A hand lever locks each folding arm of a drone. A catch inside the lever must keep a stray touch from opening it, until a thumb presses it. Coordinates are x along the arm and z up, in mm.

- It turns on a 3 mm pin at x = 31.5, z = 32.8, in a slot 3.4 wide. It may turn 13 degrees.
- The slot is open downward from x = 25.5 to 36. Its floor lies at z = 34.5 from x = 22.5 to 25.5, and at z = 30 from x = 36 to 46. The slot and its opening end in half circles, 1.7 in radius. The lever's top is at z = 36.5.
- It hooks under a fixed lip whose tip is at x = 31, between z = 24 and 27. The lip extends toward +x. Below it, the top of the arm is flat at z = 17.5.
- A spring, 3 across, stands on the slot's floor at x = 40.5. It is 6.4 long when fitted and pushes with 2.2 N.
- The lever's own spring lifts it with a few newtons.
- Outdoors, without grease; 600 a year.

Everything the catch does lies in one plane, so it can be a flat profile. I laser cut it from 3 mm stainless 304, which leaves 0.4 mm of play in the slot, then tumble and blacken it. The pin hole is 3.2 mm.

A leg hangs from the pivot, and its toe reaches 1.3 mm under the lip with 0.2 mm of play below it. The toe lies 9 mm under the pin, so 13 degrees draw it back by about 2 mm. It then clears the lip by 0.7 mm.

On the other side a tail sits on the spring, whose upper end stands in a notch 3.6 mm wide that keeps it in place. The tail ends in a button 1.5 mm above the lever's top, which a thumb finds easily. A nose at the opposite end rests on the slot's ledge and stops the catch in its hooked position.

The slot's opening has a round end, which at the catch's faces stops at x = 35.1. The leg's front corner, at x = 35.5, must pass over the floor there, so I put it at z = 31.5. At z = 30.1 it would land on the floor after about 1.5 degrees, and the toe needs about 8 to clear the lip. Now it is still 0.6 mm above the floor at 13 degrees, and 1.6 mm of metal is left beside the pin hole. The button ends at x = 44, which leaves 0.45 mm to the slot's round end at 13 degrees. At x = 44.5 it would touch at about 12.

The model, in build123d:

```python
"""Safety catch."""

from functools import cache
from build123d import *

KEEL = 17.5  # top of the arm under the catch
LEVER_TOP = 36.5
HANDLE_Z = 29
KEEPER_X = 31
KEEPER_Z = 24
KEEPER_TOP = 27
CATCH_PIN = (31.5, 32.8)
CATCH_PIN_D = 3
CATCH_T = 3
CATCH_BITE, CATCH_PLAY, CATCH_BUTTON = 1.3, 0.2, (44, 38)  # end and top of the button
CATCH_SLOT = [(22.5, 34.5), (25.5, HANDLE_Z - 2), (36, 30), (46, LEVER_TOP)]
CATCH_SPRING = (0.3, 3, 6.4)
CATCH_SPRING_X = 40.5


def corners(sketch, *points):
    """The sketch's corners that lie nearest to these points."""
    return [sketch.vertices().sort_by_distance((*point, 0))[0] for point in points]


@cache
def make_safety_catch():
    """Drawn in the arm's x and z."""
    (pin_x, pin_z), (end, top) = CATCH_PIN, CATCH_BUTTON
    (nose, ledge), _, (_, floor), _ = CATCH_SLOT
    back, front, toe_x, toe_z = pin_x - 4.5, KEEPER_X - 0.3, KEEPER_X + CATCH_BITE, KEEPER_Z - CATCH_PLAY
    seat, half, belly = floor + CATCH_SPRING[2], CATCH_SPRING[1] / 2 + 0.3, pin_z + 0.7
    leg = [(back, ledge), (back, KEEL + 2), (front - 1.5, KEEL + 2), (toe_x, toe_z - 0.5), (toe_x, toe_z), (front, toe_z), (front, KEEPER_TOP + 1.5), (pin_x + 4, pin_z - 1.3), (pin_x + 4, belly)]  # the front corner passes over the slot's floor
    tail = [(CATCH_SPRING_X - half, belly), (CATCH_SPRING_X - half, seat), (CATCH_SPRING_X + half, seat), (CATCH_SPRING_X + half, belly), (end, belly), (end, top), (pin_x + 6, top), (pin_x + 4, LEVER_TOP)]
    with BuildPart() as catch:
        with BuildSketch() as outline:
            Polygon((nose + 1.5, LEVER_TOP), (nose + 1.5, ledge), *leg, *tail, align=None)
            fillet(corners(outline, leg[1], tail[5], tail[6]), 1)
            with Locations(CATCH_PIN):
                Circle(CATCH_PIN_D / 2 + 0.1, mode=Mode.SUBTRACT)
        extrude(amount=CATCH_T)
    return catch.part


result = make_safety_catch()
```
